Three small air valves must sit within reach of the left hand on a manipulator's handle. Design their housing; a separate lid closes its back.

- Valves: each needs a 12 mm hole in the front and fills 18 x 28 mm to a depth of 30 mm. They stand one above the other, at least 45 mm apart for the fingers.
- Hoses: a conduit enters from above through an M32 gland. Its lock nut is 42 mm across the corners.
- Mounting: two 22 mm steel tubes from the handle meet one side, 178 mm apart, with their axes 33 mm behind the front. The joint is permanent.
- Lid: it lies inside the opening and has flanges 18 mm deep at top and bottom. Each takes two tapping screws of 4.2 mm, 60 mm apart and 10 mm from the rear edge.
- Room: 115 x 240 x 120 mm deep.
- Knocks of 100 N, indoors. 80 a year.

The depth follows from what lies behind the front. The valves take 30 mm and the lid's flanges the last 18. The conduit's nut, 21 mm in radius, has to pass between them. With the gland 58 mm behind the front, the nut runs from 37 to 79 mm, and a depth of 100 mm puts the flanges at 82.

A height of 215 mm holds three valves, 45 and 46 mm apart, and gives both mounting tubes a flat place on the side. The width is 105 mm.

The box is one piece of 1.5 mm DC01, laser-cut with all its holes and folded up on four sides. The corners meet with a small gap and are TIG welded, which stiffens the walls against knocks and where the tubes are welded on. It is painted afterwards.

The front has three 12.3 mm holes, the top a 32.5 mm hole, and the lid's screws pass through 4.5 mm holes.

CAD program (build123d, mm):

```python
"""Left box. The front's outer face lies on z = 0, the open back is at the top, and y points up on the handle."""

from build123d import *

BOX_W = 105
BOX_H = 215
BOX_D = 100
BOX_VALVES = (66, 20, -25)  # above the middle of the front
GLAND_BACK, GLAND_HOLE = 58, 32.5  # M32
LID_SCREWS = 60
LID_SCREW_IN = 10
SHEET = 1.5
BEND_R = 1.5
CORNER_GAP = 0.2
VALVE_HOLE = 12.3
TAPPING_CLEAR = 4.5
LOW = (Align.CENTER, Align.CENTER, Align.MIN)


def cross_rod(d, start, way, length):
    return Solid.make_cylinder(d / 2, length, Plane(start, z_dir=way))


def tray(width, height, side, end, holes):
    """Sheet folded up from z = 0, in outside sizes: flanges `side` high across x and `end` high across y.
    holes: (face, u, v, d); on "base" u and v are x and y, on "+x", "-x", "+y" or "-y" the other coordinate and z."""
    outer = SHEET + BEND_R
    flat = (width - 2 * outer * bool(side), height - 2 * outer * bool(end))
    lap = (BEND_R - CORNER_GAP) * bool(side and end)
    with BuildPart() as sheet:
        Box(*flat, SHEET, align=LOW)
        for turn, high in ((0, side), (90, end), (180, side), (270, end)):
            if not high:
                continue
            reach, length = flat if turn % 180 == 0 else flat[::-1]
            with BuildSketch(Plane.XZ.rotated((0, 0, turn))):
                with Locations((reach / 2, outer)):
                    Circle(outer)
                    Circle(BEND_R, mode=Mode.SUBTRACT)
                    Rectangle(outer, outer, align=(Align.MIN, Align.MAX), mode=Mode.INTERSECT)
            extrude(amount=length / 2, both=True)
            with Locations(Rot(0, 0, turn) * Pos(reach / 2 + outer - SHEET / 2, 0, outer)):
                Box(SHEET, length + 2 * lap, high - outer, align=LOW)
        for face, u, v, d in holes:
            sign = -1 if face[0] == "-" else 1
            start, way = {"e": ((u, v, 0), (0, 0, 1)), "x": ((sign * width / 2, u, v), (-sign, 0, 0)), "y": ((u, sign * height / 2, v), (0, -sign, 0))}[face[-1]]
            add(cross_rod(d, start, way, SHEET), mode=Mode.SUBTRACT)
    return sheet.part


LID_HOLES = [(face, side * LID_SCREWS / 2) for face in ("+y", "-y") for side in (-1, 1)]
BOX_HOLES = [("+y", 0, GLAND_BACK, GLAND_HOLE)] + [(face, u, BOX_D - LID_SCREW_IN, TAPPING_CLEAR) for face, u in LID_HOLES]
LEFT_BOX = (BOX_W, BOX_H, BOX_D, BOX_D, BOX_HOLES + [("base", 0, v, VALVE_HOLE) for v in BOX_VALVES])

result = tray(*LEFT_BOX)
```
